Inside a robot's elbow, an air valve, two sockets and three cable clips must come out rearward as one unit, on slack leads. From the elbow axis (Y 0) at the housing's rear face (Z 0, rearward positive), there are M3 threads at X ±36, Y 46, an opening 64 wide, and a motor below that reaches Y 7 at the upper end of its belt adjustment. The sockets (10×27, X ±21) and the valve (X 0) lie in front, centred at Y 35, each with two M3 threads 34 apart; the sockets, the valve's 8 mm outlet at Y 41.5 and its silencer at Y 29, 9.3 across, face rearward. The clips need M3 threads in level seats: two at X ±12, Y 10.5, Z −25 for incoming leads, one at X −11, Y 61, Z 8 for the outgoing bundle. Plugs are pushed in by hand; 100 a year.

The clips want level seats in front of and behind an upright plate, which makes a Z. I cut it by laser from 2 mm S235, bend it twice at 2 mm inside radius, tap it and plate it with zinc.

The upright takes the valve and sockets from the front, so all that leads to the wrist faces rearward. Socket openings are 10.6 by 27.6 mm, with 0.3 mm of play all round. Round holes of 9 and 10 mm let the valve's outlet and the silencer through.

The low shelf runs 30 mm forward and clears the motor by 1.5 mm at its highest. The high one runs 12.5 mm rearward. Both are 58 mm wide, which leaves 3 mm on each side of the opening when the unit is drawn out. Two ears reach the housing's threads, so two screws free everything.

M3 in 2 mm sheet has four turns, enough for a clip on light leads.

The part in CadQuery (millimetres):

```python
"""Valve carrier. Carries the valve, the two sockets of the wrist harness, and three clips. Drawn back 30 on the slack of its leads, it bares its front"""

import cadquery as cq

CLEAR = {3: 3.4, 4: 4.5, 5: 5.5, 6: 6.6, 10: 11}
ELBOW_CLIP_REACH = 9
CLIP4_REACH = 11
SHEET_T, SHEET_R = 2, 2
CARRIER_SCREWS = [(-36, 46), (36, 46)]
CARRIER_W, CARRIER_EAR, CARRIER_BENDS = 58, 10, (12.5, 57)  # the flat ends at those heights
LOW_SHELF_Y, HIGH_SHELF_Y = CARRIER_BENDS[0] - SHEET_R, CARRIER_BENDS[1] + SHEET_R + SHEET_T  # their upper faces
LOW_SHELF_L, HIGH_SHELF_L, LOW_CLIP_Z, HIGH_CLIP_Z = 30, 12.5, -25, 8  # from the rear face
UNIT_Y = 35
UNIT_PITCH = 21
UNIT_HOLES = 17
UNIT_X = {"power": -UNIT_PITCH, "valve": 0, "signal": UNIT_PITCH}
LOW_CLIP_SCREWS = [side * (UNIT_PITCH - ELBOW_CLIP_REACH) for side in (-1, 1)]
SOCKET_BODY = (10, 27)
UNIT_CUT_PLAY = 0.3
VALVE_PORT_D = 8
VALVE_OUTLET_Y = 41.5
VALVE_EXHAUST_Y = 29
DUCT_BORE = 10

CARRIER_HOLES = [(x, UNIT_Y + side * UNIT_HOLES) for x in UNIT_X.values() for side in (1, -1)]

(low, high), t, r = CARRIER_BENDS, SHEET_T, SHEET_R

# the bent sheet, from the low shelf to the high shelf and back
carrier = (
    cq.Workplane("YZ")
    .moveTo(low - r, -LOW_SHELF_L)
    .lineTo(low - r, -r)
    .radiusArc((low, 0), r)
    .lineTo(high, 0)
    .radiusArc((high + r + t, t + r), -(r + t))
    .lineTo(high + r + t, HIGH_SHELF_L)
    .lineTo(high + r, HIGH_SHELF_L)
    .lineTo(high + r, t + r)
    .radiusArc((high, t), r)
    .lineTo(low, t)
    .radiusArc((low - r - t, -r), -(r + t))
    .lineTo(low - r - t, -LOW_SHELF_L)
    .close()
    .extrude(CARRIER_W / 2, both=True)
)

# ears
ears = (
    cq.Workplane("XY")
    .center(0, CARRIER_SCREWS[0][1])
    .slot2D(2 * CARRIER_SCREWS[1][0] - 3 + CARRIER_EAR, CARRIER_EAR)
    .extrude(t)
)
carrier = carrier.union(ears)

# sockets
sockets = (
    cq.Workplane("XY")
    .pushPoints([(UNIT_X["power"], UNIT_Y), (UNIT_X["signal"], UNIT_Y)])
    .rect(*(size + 2 * UNIT_CUT_PLAY for size in SOCKET_BODY))
    .extrude(t)
    .edges("|Z")
    .fillet(1)
)
carrier = carrier.cut(sockets)

# valve ports and screws
for d, spots in (
    (DUCT_BORE, [(0, VALVE_EXHAUST_Y)]),
    (VALVE_PORT_D + 1, [(0, VALVE_OUTLET_Y)]),
    (CLEAR[3], CARRIER_SCREWS + CARRIER_HOLES),
):
    carrier = carrier.cut(cq.Workplane("XY").pushPoints(spots).circle(d / 2).extrude(t))

# clip screws, M3
for shelf_y, spots in (
    (LOW_SHELF_Y, [(x, LOW_CLIP_Z) for x in LOW_CLIP_SCREWS]),
    (HIGH_SHELF_Y, [(-CLIP4_REACH, HIGH_CLIP_Z)]),
):
    carrier = carrier.cut(
        cq.Workplane("XZ", origin=(0, shelf_y, 0)).pushPoints(spots).circle(3 / 2).extrude(t)
    )

result = carrier
```
